- Closes the open length of slot between a door hinge and the end of a cabinet post, so dirt and fingers stay out and the front looks finished.
- The slot's mouth is 8.2 mm wide. Behind lips 3.5 mm thick it opens to 20 mm.
- Measured from the post's middle, the hinge ends at 208 mm and the crossing rail begins at 290 mm.
- No load but a passing hand, which must not pull it out. It must go in without tools.
- 480 a year, indoors.

With 82 mm between hinge and rail, I cut the strip to 80 mm, which leaves 1 mm at each end for saw and assembly tolerance.

It is a PVC cover profile sawn to length; PVC is springy enough to snap in. The cap is 10 mm wide and stands 0.9 mm proud, so it covers the 8.2 mm mouth with 0.9 mm to spare on each side. Two legs, 1 mm thick and 8.1 mm across, pass the lips. Their barbs are 9 mm across and begin 3.55 mm down, just behind the 3.5 mm lips. Going in, each leg bends inward by about 0.4 mm; the 6.1 mm gap between the legs leaves room for that. The barbs taper toward their tips, so thumb pressure is enough.

The model, in FreeCAD:

```python
"""Short strip."""

import FreeCAD as App
import Part
from FreeCAD import Vector

SLOT8_MOUTH, SLOT8_LIP = 8.2, 3.5  # slot 8
TOP_Z = 780
PLANK_T = 20
BAR = 40
CASTOR_H = 85
CASTOR_PLATE_T = 15
SILL_Z, HEAD_Z = CASTOR_H + CASTOR_PLATE_T + BAR / 2, TOP_Z - PLANK_T - BAR / 2  # the rails' centre lines
POST_L = HEAD_Z - SILL_Z - BAR
HINGE_Z = 184
HINGE_H = 48
STRIP_W = 10


def extruded(outline, length):
    """A length of extrusion along z, centred on the origin."""
    points = [Vector(x, y, -length / 2) for x, y in outline]
    face = Part.Face(Part.makePolygon(points + points[:1]))
    return face.extrude(Vector(0, 0, length))


def strip_outline():
    """A cover strip that clips into slot 8: a cap and two barbed legs."""
    out, lip = SLOT8_MOUTH / 2 - 0.05, SLOT8_LIP + 0.05
    right = [(STRIP_W / 2, 0.9), (STRIP_W / 2, 0), (out, 0), (out, -lip), (out + 0.45, -lip), (out - 0.2, -lip - 1.6), (out - 1, -lip - 1.6), (out - 1, -0.2)]
    return right[::-1] + [(-x, y) for x, y in right]


def make_short_strip():
    return extruded(strip_outline(), POST_L / 2 - HINGE_Z - HINGE_H / 2 - 2)


result = make_short_strip()
Part.show(result)
```
